- Stiffens the lock-side edge of a cabinet's rear door, a pan of 1.2 mm aluminium sheet, 1,524 high.
- Two locks hold that edge, 1,120 apart, centred in height.
- A 30 N pull at a locked corner must not open it by more than 2 mm.
- Datum: the line through both locks. Their nuts reach 14 from it; air slots begin 88 from it.
- The door's top and bottom flanges leave 1,521 inside.
- The door's own finish is powder coat. This part must not show outside.
- 40 a year.

A corner lies 202 mm beyond its lock, so the pull bends the whole edge like a beam over two supports. A hat section closed by the door's own sheet makes a box there, far stiffer than a flat strip of the same metal.

The hat is 36 mm wide and 16 mm deep inside, with 12 mm feet for spot welds. Together with the sheet behind it, it has about 10,000 mm⁴. The corner then moves 30 × 202² × 1,322 / (3 × 70,000 × 10,000) = 0.8 mm from bending.

The same 5052 sheet as the door, 1.2 mm thick, welds to it and takes the same coat. The section is 60 mm wide over its feet, which fits between lock nuts and air slots. At 1,512 mm it runs almost from flange to flange, so both corners are backed. Four long bends in a plain blank form it.

The part in OpenSCAD (millimetres):

```openscad
// Door stiffener.

$fn = 96;

PROFILE = 60;
POST_L = 1590;
SKIN_T = 1.2;
REAR_DOOR_H = POST_L - PROFILE - 6;
STIFFENER_L = REAR_DOOR_H - 12;
STIFFENER_W = 36;
STIFFENER_H = 16;
STIFFENER_FOOT = 12;

// Rounds the outer corners of a 2D shape to r_out and its inner ones to r_in.
module rounded(r_out, r_in) {
    offset(r = r_out) offset(delta = -r_out)
        offset(r = -r_in) offset(delta = r_in)
            children();
}

// Sheet folded around a 2D shape at an inside radius of one thickness.
module folded(t) {
    difference() {
        offset(r = t) rounded(t, 2 * t) children();
        rounded(t, 2 * t) children();
    }
}

// Sheet along z, whose two feet lie on y = 0.
module hat_section(width, depth, foot, t, length) {
    full_w = width + 2 * foot;
    margin = 5 * t;

    linear_extrude(height = length, center = true)
        intersection() {
            folded(t) {
                // The channel, open to the space above the feet
                translate([-width / 2, -depth])
                    square([width, depth + margin]);
                translate([-full_w / 2 - margin, 0])
                    square([full_w + 2 * margin, margin]);
            }
            // Trims the feet to length
            translate([-full_w / 2, -depth - 2 * t])
                square([full_w, depth + 3 * t]);
        }
}

// Spot welded inside the rear door, it makes a closed beam of the edge that the locks hold.
// y = 0 is the door sheet's inner face; the locks sit at x = -48, z = -560 and 560.
module door_stiffener() {
    hat_section(STIFFENER_W, STIFFENER_H, STIFFENER_FOOT, SKIN_T, STIFFENER_L);
}

door_stiffener();
```
